A wheel module slides up and down on upright 12 mm poles. On each pole a coil spring presses the module down, and something must hold the spring's upper end at its height and carry a rubbery stop ring inside it.

Measure down from the underside of the steel deck, where the pole ends. The spring's top coil lies at 64 mm. The spring is 27 mm outside, of 3 mm wire. The stop ring, 20 × 12.2 × 6 mm, has its upper face at 97 mm and is bonded on. The moving bush meets the ring from below after 10 mm of travel.

The spring pushes with up to 200 N, and a hard bump adds about 50 N through the ring. All of it goes into the deck. Eight per robot, 480 a year; dry and indoors.

One turned piece can do both jobs, since spring, ring and pole share an axis. It is a sleeve 97 mm long that stands between ring and deck, so its own lengths set both heights. No clamp or thread on the hardened pole is needed.

I use aluminium 6061, turned from both ends and drilled through at 12.2 mm, which slips over the pole. The flange is 28 mm wide and 3 mm thick and covers the 27 mm spring. Below it the body is 20 mm: it matches the stop ring and centres the spring, whose inside is 21 mm. Above the flange 18 mm is enough. That thinnest ring has 138 mm², so 250 N presses it with 1.8 MPa.

The end edges are broken by 0.5 mm, so the sleeve starts easily on the pole.

The model, in CadQuery:

```python
"""Spring seat. z is the height above the floor; the deck's underside, from which the brief measures down, lies at z = 319."""

import cadquery as cq

LEAD_IN = 0.5
BAND_Z = 334
LIGHT_RING_T = 10
LID_Z = 202
BUMP = 10
SEAT_D = 28
SEAT_T = 3
SPRING_FITTED = 50
STOP_RING, SPACER_D, SPACER_BORE = (20, 6), 18, 12.2
SPRING_Z = LID_Z + SEAT_T
SEAT_Z = SPRING_Z + SPRING_FITTED
BUMP_Z = SPRING_Z + 1 + BUMP
DECK_T = 5
DECK_TOP = BAND_Z - LIGHT_RING_T
DECK_Z = DECK_TOP - DECK_T

seat = (
    cq.Workplane("XY", origin=(0, 0, SEAT_Z))
    .circle(SEAT_D / 2)
    .extrude(SEAT_T)
    .faces(">Z")
    .edges()
    .chamfer(LEAD_IN)
    .faces(">Z")
    .workplane()
    .circle(SPACER_D / 2)
    .extrude(DECK_Z - SEAT_Z - SEAT_T)
    .faces("<Z")
    .workplane()
    .circle(STOP_RING[0] / 2)
    .extrude(SEAT_Z - BUMP_Z - STOP_RING[1])
    .faces("<Z")
    .workplane()
    .hole(SPACER_BORE)
    .faces("<Z or >Z")
    .edges()
    .chamfer(LEAD_IN)
)

result = seat
```
